Two uprights stiffen the door of an outdoor battery cabinet from behind and carry its seal. x counts from the door's middle, z from the ground.

- Fit behind the 2 mm steel skin, whose back is 20 mm from the frame. A foam seal, 10 mm wide and 7 mm thick, lies between upright and frame, squeezed to 5 mm.
- Stay within x ±434; latch rods run outside. The seal's outer edge lies there too.
- End below the roof's skirt at z 2,276, and reach the sill, z 132 to 172.
- Cross members end at x ±394.
- Hold a cable loom, 8.4 mm thick, at x 405 on the hinge side, every 255 mm from z 730 to 1,750.
- At 0.05 bar of gas a cross beam at z 1,515 loads the hinge-side upright with 1.4 kN, between hinges at z 1,215 and 1,685. The skin and its 15 mm deep edge at x 480 help to bear it.
- 1,000 a year.

Skin and seal leave 15 mm of depth, and latch rods and cross members leave 40 mm of width. A stock tube of 40 x 15 x 1.5 mm in S235 fills that space and gives the seal a flat face. It is sawn to 2,120 mm, from z 154 to 2,274, so the seal lies on the sill below and ends 2 mm under the roof's skirt.

Five pairs of 5.5 mm holes in the back wall take cable ties. They lie 11 mm clear of the seal, on its inner side. The second upright is the same piece turned end for end, and its spare holes also fall inside the seal. But the sawn ends lie outside the seal: left open, they would let water and dust pass through the tube and its holes into the cabinet, and gas pass out. So both ends of each upright are closed with a 1.5 mm steel plate of 36.5 x 11.5 mm, set in flush, welded tight all round and dressed.

The highest load comes near the tie holes at z 1,495: 1.4 kN x 170 x 280 / 470 mm = 142 N·m. Tube, skin and edge together have about 850 mm³ there, which gives 167 MPa against a yield of 235 MPa. Twice that pressure would make it yield.

The part in CadQuery (millimetres):

```python
"""Door stile, as it stands on the hinge side. The origin is the tube's middle, at x 414 and z 1,214 of the brief; y points up, and z out through the door's skin."""

import cadquery as cq

DOOR_TUBE, DOOR_FRAME_W, DOOR_FRAME_Z = (40, 15, 1.5), 868, (154, 2274)
TIE_HOLE = 5.5
TIE_HOLES_APART = 10
STILE_TIE_X = 405
STILE_TIES = [730 + 255 * k for k in range(5)]


def box_tube(w, h, wall, length):
    """Closed at both ends by plates as thick as its wall, drawn together with their welds."""
    outer = cq.Workplane("XY").box(w, length, h).edges("|Y").fillet(1.5 * wall)
    inner = cq.Workplane("XY").box(w - 2 * wall, length - 2 * wall, h - 2 * wall).edges("|Y").fillet(0.5 * wall)
    return outer.cut(inner)


def tie_holes(spots):
    """The middles of the two holes beside every spot."""
    return [(x + side, y) for x, y in spots for side in (-TIE_HOLES_APART / 2, TIE_HOLES_APART / 2)]


stile = box_tube(*DOOR_TUBE, DOOR_FRAME_Z[1] - DOOR_FRAME_Z[0])
ties = [(STILE_TIE_X - (DOOR_FRAME_W - DOOR_TUBE[0]) / 2, z - sum(DOOR_FRAME_Z) / 2) for z in STILE_TIES]
holes = (
    cq.Workplane("XY", origin=(0, 0, -DOOR_TUBE[1] / 2))
    .pushPoints(tie_holes(ties))
    .circle(TIE_HOLE / 2)
    .extrude(DOOR_TUBE[2])
)

result = stile.cut(holes)
```
